On each side of a wheelchair base, a link that steadies the backrest pivots in a steel housing of 20 mm diameter, which runs from 88 to 132 mm out from the machine's middle and is welded through a 1.5 mm wall at 111 mm. With the chair raised, the link pulls or pushes almost vertically with 360 N at 146 mm; with the chair lowered, it lies almost level and pulls or pushes no harder. This part must hold the housing's inner end from a 20 mm square steel cross tube, whose centre lies 50 mm in front of the housing's axis and 6 mm below it. Two a year, for dry indoor use.

The thin wall cannot hold an overhanging load alone, so the stay takes the other half of the couple. I set it at 89 to 92 mm, almost at the housing's inner end. The link acts 35 mm outside the wall and the stay 21 mm inside it, so the stay sees 360 × 35 / 21 = 600 N.

A 3 mm S235 plate, laser cut, stands on edge to this force. At the tube's rear face it is nearly 30 mm high, and 600 N on a 40 mm lever gives about 55 MPa. With the chair lowered, the force runs along the plate and gives under 20 MPa there.

Its front end is an open notch that slides over the rear half of the tube from behind and is welded round three faces. The other end surrounds the housing with a 20.2 mm hole and almost 4 mm of metal.

CAD program (CadQuery, mm):

```python
"""Boss stay. Holds the boss housing's inner end from the knee tube, which is the cross tube.

Drawn in the machine's side view, x to the rear and y up, with the housing's axis at (72, 296).
The plate is drawn at z 0 to 3; on the machine it stands 89 to 92 mm out from the middle.
"""

from math import asin, atan2, cos, degrees, dist, radians, sin
import cadquery as cq

LINK_FOOT = (72, 296)
PLATE = 3
TUBE = 20
SEAM = 0.2
KNEE_TUBE = (22, 290)
LINK_X = 146
BOSS_HOUSING = (20, 88, LINK_X - 14.3)


def polar(radius, angle, about=(0, 0)):
    return about[0] + radius * cos(radians(angle)), about[1] + radius * sin(radians(angle))


def heading(a, b):
    return degrees(atan2(b[1] - a[1], b[0] - a[0]))


def run(a, b):
    """The straight from circle a to circle b. A circle is (x, y, r), passed anticlockwise, or clockwise if r < 0."""
    side = heading(a, b) + degrees(asin((a[2] - b[2]) / dist(a[:2], b[:2]))) - 90
    return polar(a[2], side, a), polar(b[2], side, b)


(y, z), reach_round = KNEE_TUBE, TUBE / 2 + 5
boss_round = BOSS_HOUSING[0] / 2 + 4
boss = (*LINK_FOOT, boss_round)
low_start, low_end = run((y, z - reach_round, 0), boss)
high_start, high_end = run(boss, (y, z + reach_round, 0))

stay = (
    cq.Workplane("XY")
    .moveTo(*low_start)
    .lineTo(*low_end)
    .threePointArc(polar(boss_round, 0, LINK_FOOT), high_start)
    .lineTo(*high_end)
    .close()
    .extrude(PLATE)
    .moveTo(*KNEE_TUBE)
    .rect(TUBE + SEAM, TUBE + SEAM)
    .moveTo(*LINK_FOOT)
    .circle((BOSS_HOUSING[0] + SEAM) / 2)
    .cutBlind(PLATE)
)

result = stay
```
